Each gripper cup of a bottle-packing head hangs on a stem that must slide up 20 mm when the cup meets a bottle standing too high, then drop back. Measure down from the stem's top. A plastic guide has a ledge at 3 mm where a 16 mm circlip rests, a 16.24 mm bore from there to 35 mm, and a 22 mm bore below. The cup's top, 4.5 mm thick with a 14.4 mm hole, must be clamped airtight at 148 mm by a nut with an M14 × 1.5 thread; the nut's air port begins 20.5 mm below that shoulder. Air at 2 bar enters by a G1/8 fitting at the top and has to reach the nut. A full bottle weighs 1 kg. The hall is wet. 60,000 are needed a year.

The stem is hanger, slide and air pipe at once, so it starts as drawn tube with an 8 mm bore. 6061-T6 turns quickly, which matters at 60,000 a year, and anodising gives a hard sliding face that stands water.

The upper part is 16 mm across and runs in the guide with 0.24 mm of play. At 55 mm it steps up to 20 mm. That step meets the underside of the guide's bush after 55 − 35 = 20 mm and ends the lift. The circlip's groove, 15.2 mm across, ends the drop.

The top is tapped G1/8, 8 mm deep. Thread and groove overlap there, and 2.7 mm of wall remains between them. At the lower end a square shoulder at 148 mm seats the cup, and an M14 × 1.5 thread 20 mm long follows. It stops 0.5 mm short of the nut's air port. A 3 mm relief at the shoulder lets the nut pull up fully.

The model, in FreeCAD:

```python
"""Stem. z = 0 is its top; the air comes down its bore."""

import FreeCAD as App
import Part
from FreeCAD import Vector


class GUIDE:
    bush = 32
    wall = 3


class STEM:
    guided = 16
    d = 20
    long = 148
    lift = 20
    bore = 8
    thread = (14, 1.5, 20)


G8 = (9.73, 0.907)  # G1/8, ISO 228


def half(points):
    """The half section (r, z) of a round piece."""
    corners = [Vector(r, 0, z) for r, z in points]
    return Part.Face(Part.makePolygon(corners + corners[:1]))


def turned(points):
    return half(points).revolve(Vector(0, 0, 0), Vector(0, 0, 1), 360)


def band(bore, d, z0, z1):
    return [(bore / 2, z0), (d / 2, z0), (d / 2, z1), (bore / 2, z1)]


def drills(holes):
    """What drills, taps and reamers take out."""
    tools = []
    for d, depth, tap, tap_depth in holes:
        r = d / 2
        mouth = [(tap / 2, 0.5), (tap / 2, -tap_depth), (r, -tap_depth)]
        tools.append(turned([(0, 0.5), *mouth, (r, -depth), (0, -depth - 0.6 * r)]))
    return tools


def round_piece(profile, holes):
    """A piece revolved from its half section, and drilled."""
    return turned(profile).cut(drills(holes))


RELIEF = 4.15  # width of the groove at the end of a turned thread of more than 1.5 pitch; at 1.5, as here, and below it is 3


def thread_relief(size, pitch, shoulder, way):
    """(root diameter, from, to) of the groove beside a shoulder."""
    return (size - 1.5 * pitch, *sorted((shoulder, shoulder + way * (RELIEF if pitch > 1.5 else 3))))


CIRCLIPS = {16: (15.2, 1, 2.2, 3.7), 40: (37.5, 1.75, 4.4, 6)}  # DIN 471: groove, thickness, widest, lugs


def air_port(deep):
    """(drill diameter, drill depth, thread diameter, thread depth)"""
    return round(G8[0] - G8[1] + 0.01, 1), deep, G8[0], 8


STEM_STEP = GUIDE.wall + GUIDE.bush + STEM.lift
STEM_PROFILE = [
    (STEM.bore / 2, 0),
    (STEM.guided / 2 - 0.3, 0),
    (STEM.guided / 2, -0.6),
    (STEM.guided / 2, -STEM_STEP),
    (STEM.d / 2 - 0.5, -STEM_STEP),
    (STEM.d / 2, -STEM_STEP - 0.5),
    (STEM.d / 2, -STEM.long),
    (STEM.thread[0] / 2, -STEM.long),
    (STEM.thread[0] / 2, 1 - STEM.long - STEM.thread[2]),
    (STEM.thread[0] / 2 - 1, -STEM.long - STEM.thread[2]),
    (STEM.bore / 2, -STEM.long - STEM.thread[2]),
]
STEM_GROOVES = [
    thread_relief(*STEM.thread[:2], -STEM.long, -1),
    (CIRCLIPS[STEM.guided][0], -GUIDE.wall - 0.1, CIRCLIPS[STEM.guided][1] - GUIDE.wall),
]
STEM_HOLES = [air_port(12)]

piece = round_piece(STEM_PROFILE, STEM_HOLES)
for root, z0, z1 in STEM_GROOVES:
    piece = piece.cut(turned(band(root, root + 14, z0, z1)))

result = piece.removeSplitter()
Part.show(result)
```
